On top of a driverless vehicle's aluminium turret sits a round laser scanner. A steel mast inside carries it. This part covers the mast's end and closes the turret against rain.

Heights are above the turret's flat top:
- The top has a 140 mm hole round the mast. The flat reaches 89 mm ahead of the mast's axis and 92 mm behind.
- The mast ends in a steel plate 110 mm across, its upper face at 42 mm.
- The scanner's foot is 103 mm across, with three M5 threads on a 76 mm circle. Its screws come up through the steel plate, and this part is clamped between plate and scanner.
- The scanner's cable leaves 38 mm from the axis, straight behind it. One of the three threads lies straight ahead of the axis.
- The joint to the turret is permanent. The turret stands on the vehicle's roof without screws of its own: only this part, clamped to the mast, holds it there.
- Needed: 300 a year, painted.

The mast carries the scanner, so this part only has to hold the turret in its place and be a stiff, tight cover. It is a round cup without a seam, spun from 2 mm 5052-H32 over a mandrel. At 300 a year that costs one simple tool, where a rolled and welded ring with a lid would have two seams to seal and dress.

The rim is 170 mm across. It covers the 140 mm hole with 15 mm to spare all round and stays inside the 89 mm of flat ahead of the axis. The wall tapers to 162 mm at the top, so the cup slips off the mandrel, and turns into the top through a 6 mm radius.

Inside height is 42 mm, so the top rests on the steel plate while the rim stands on the turret. The top has three 5.5 mm holes on the 76 mm circle, a 12 mm hole for the cable and a 10 mm centre hole. The rim is TIG welded down and painted.

Clamped dry, the joint between the scanner's foot and the top would let rain creep in to the cable's hole, 7.5 mm from the foot's edge, and run down into the turret. So the scanner is set on an unbroken 2 mm bead of neutral silicone, laid on a 96 mm circle round all the holes, and its screws are tightened while the bead is wet. To change the scanner, the silicone is cut with a thin blade and a new bead is laid.

The part in CadQuery (millimetres):

```python
"""Pedestal, drawn upside down: z = 0 is the top's outer face, 44 above the turret, z points down to the rim, and +y points ahead."""

import cadquery as cq

TURRET_Z = 1403
TURRET_T = 2
PEDESTAL_D = 170
PEDESTAL_Z = 1447
LIDAR_PCD = 76

PEDESTAL = [(0, 0), (PEDESTAL_D / 2 - 4, 0, 6), (PEDESTAL_D / 2, PEDESTAL_Z - TURRET_Z)]  # upside down, as it is spun
LIDAR_LEAD = (0, 38)

(_, _), (r, _, edge), (rim, h), t = *PEDESTAL, TURRET_T
part = (
    cq.Workplane("XZ")
    .polyline([(5, 0), (r, 0), (rim, h), (rim - t, h), (r - t + 0.2, t), (5, t)])
    .close()
    .revolve(360, (0, 0, 0), (0, 1, 0))
)
part = part.edges(cq.selectors.RadiusNthSelector(1)).fillet(edge - t)  # inside corner
part = part.faces("<Z").edges(cq.selectors.RadiusNthSelector(1)).fillet(edge)  # outside corner

# the scanner's bead of silicone runs round all the holes, on a 96 mm circle
part = part.cut(cq.Workplane("XY").polarArray(LIDAR_PCD / 2, 90, 360, 3).circle(5.5 / 2).extrude(t))
part = part.cut(cq.Workplane("XY").center(LIDAR_LEAD[0], -LIDAR_LEAD[1]).circle(12 / 2).extrude(t))

result = part
```
